The nose of a robotic lawn mower rests on two swivelling casters. This part joins the wheel's axle to the swivel stem; 60,000 are needed a year.

Datum: z from the ground, y = 0 on the swivel axis, trailing side positive.

- Stem: an M6 end passes down through the part, with a 12 mm collar that bears on its top at z = 78 and a nut below.
- A coil spring of 18.6 mm outside diameter stands on the same top face, round the collar.
- Axle: 8 mm, across the part at y = 22, z = 35.
- Wheel: 70 mm diameter, with a hub 29.4 mm long.
- The chassis begins at z = 84. The part must turn freely within 59 mm of the swivel axis.
- Load: 45 N upward at the wheel, or 45 N sideways at ground level when it catches.
- Always wet, with soil and clippings.

Wet soil and a side load on thin legs point to stainless steel 304. At 60,000 a year it is blanked, pierced and folded from 2.5 mm strip in one die.

It is a plain U with a gap of 30 mm, which leaves the hub 0.6 mm of play. The inside bend radius of 2.5 mm equals the sheet. Between the bends a flat of 25 x 26 mm remains on top, enough for the 18.6 mm spring.

The legs sweep back to the axle and are 26 mm wide at the top, where they bend most. If one leg alone takes the 45 N side load, 73 mm below the bend, the stress is 45 x 73 / (26 x 2.5² / 6) = 121 MPa, still below yield.

The legs end 24 mm above the ground, with rounded corners of 7 mm that let grass slide off. Holes are 6.2 mm for the stem and 8.2 mm for the axle.

The model, in build123d:

```python
"""Caster fork."""

import math
from build123d import *

CASTER_R = 35
TRAIL = 22
FORK_T, FORK_GAP, FORK_Z, FORK_BEND = 2.5, 30, 78, 2.5
Z = Vector(0, 0, 1)
CUT = Mode.SUBTRACT


def tan(degrees):
    return math.tan(math.radians(degrees))


def peg(at, d, length, way=Z, draft=0.5):
    """A pin, boss or hole of diameter d at its root; it narrows along its way by the draft."""
    way = Vector(way) * math.copysign(1, length)
    root = Plane(at, z_dir=way)
    if draft:
        return Solid.make_cone(d / 2, d / 2 - abs(length) * tan(draft), abs(length), root)
    return Solid.make_cylinder(d / 2, abs(length), root)


def hole(at, d, length, way=Z):
    return peg(at, d, length, way, 0)


FORK_SIDE = [(-12, FORK_Z + 5), (-12, FORK_Z - 14), (TRAIL - 9, CASTER_R - 11), (TRAIL + 14, CASTER_R - 11), (TRAIL + 14, CASTER_R + 8), (14, FORK_Z - 14), (14, FORK_Z + 5)]      # y, z
FORK_CORNER = 7

outer, inner = FORK_GAP / 2 + FORK_T, FORK_GAP / 2
with BuildPart() as fork:
    with BuildSketch(Plane.XZ) as section:
        Polygon((-outer, 0), (-inner, 0), (-inner, FORK_Z - FORK_T), (inner, FORK_Z - FORK_T), (inner, 0), (outer, 0), (outer, FORK_Z), (-outer, FORK_Z), align=None)
        fillet(section.vertices().group_by(Axis.Y)[1], FORK_BEND)
        fillet(section.vertices().group_by(Axis.Y)[-1], FORK_BEND + FORK_T)
    extrude(amount=60, both=True)
    with BuildSketch(Plane.YZ) as side:
        Polygon(*FORK_SIDE, align=None)
        fillet([v for v in side.vertices() if v.Y < FORK_Z - 20], FORK_CORNER)
        with Locations((TRAIL, CASTER_R)):
            Circle(4.1, mode=CUT)
    extrude(amount=30, both=True, mode=Mode.INTERSECT)
    add(hole((0, 0, FORK_Z), 6.2, -5), mode=CUT)

result = fork.part
```
